Twelve magnets turn round a small motor's stator. Design the ring that carries them and closes their magnetic circuit. Depths are below the motor's mounting face.

- Stator: 13.0 mm across, from depth 5.0 to 9.0, with 0.2 mm of air to the magnets.
- Magnets: arcs of 26°, 0.75 mm thick, 4 mm high, level with the stator. They need even spacing and about 0.02 mm for adhesive behind.
- The ring sits in an aluminium bell with a 16.6 mm bore, between depth 4.5 and a ledge at 9.6.
- Torque 15 N mm, also with the bell 80 K warmer than at assembly. Up to 70,000 rpm.
- Magnets must be inserted from below and must not creep upward.
- Indoor air; no rust.
- 4,800 a year.

The ring must conduct flux, so it is steel: free-cutting 11SMnPb30, turned from tube and nickel-plated against rust.

A bore of 14.94 mm follows from stator, air, magnets and adhesive: 13.0 + 2 × (0.2 + 0.75 + 0.02). A bore of 14.9 mm would leave out the adhesive, whose 0.02 mm behind each magnet would cut the air to 0.18 mm. The outside is 16.65 mm, a press of 0.05 mm. Aluminium outgrows steel by 16.6 × 80 × 0.000012 = 0.016 mm when warm, and the h7 tolerance may take 0.018 mm more. At least 0.016 mm of grip remains before the bore's own tolerance. The wall is then 0.855 mm; its flux density is estimated at 1.70 T, to be tested.

Twelve ribs, 0.4 mm wide and 0.3 mm high, space the magnets with 0.05 mm a side before plating. They are broached in one stroke, so they stop at depth 6.0, where a relief lets the chips break off. Above it a lip, 13.6 mm in bore, stops the magnets at depth 5.0 and clears the stator by 0.3 mm.

The part in OpenSCAD (millimetres):

```openscad
// Flux ring.

$fn = 192;

STATOR_D = 13.0;
STATOR_TOP = -5.0;
LEAD_IN = 0.15;
AIR_GAP = 0.2;
MAGNET_T = 0.75;
POLES = 12;
BOND = 0.04;  // adhesive behind the magnets, on the diameter
RING_BORE = STATOR_D + 2 * (AIR_GAP + MAGNET_T) + BOND;
RING_D = 16.6;
RING_LIP_D = 13.6;
RING_END = -9.6;
RING_STEP = 0.15;
RING_STEP_D = 15.4;
// ribs space the magnets, and end at a relief for the broach
RING_PRESS = 0.05;
RIB_W = 0.4;
RIB_H = 0.3;
RIB_RELIEF = 1.0;
BELL_TOP = -4.5;

r = (RING_D + RING_PRESS) / 2;
bore = RING_BORE / 2;
lip = RING_LIP_D / 2;
step = BELL_TOP - RING_STEP;
relief = STATOR_TOP - RIB_RELIEF;

// A rib between each two magnets, rooted in the ring's wall.
module ribs() {
    difference() {
        for (i = [0 : POLES - 1])
            rotate((i + 0.5) * 360 / POLES)
                translate([bore, 0])
                    square([4 * RIB_H, RIB_W], center = true);
        circle(bore - RIB_H);
    }
}

module flux_ring() {
    rotate_extrude()
        polygon([
            [lip, step],
            [RING_STEP_D / 2, step],
            [RING_STEP_D / 2, BELL_TOP],
            [r, BELL_TOP],
            [r, RING_END + LEAD_IN],
            [r - LEAD_IN, RING_END],
            [bore, RING_END],
            [bore, STATOR_TOP],
            [lip, STATOR_TOP]
        ]);
    translate([0, 0, RING_END])
        linear_extrude(relief - RING_END)
            ribs();
}

flux_ring();
```
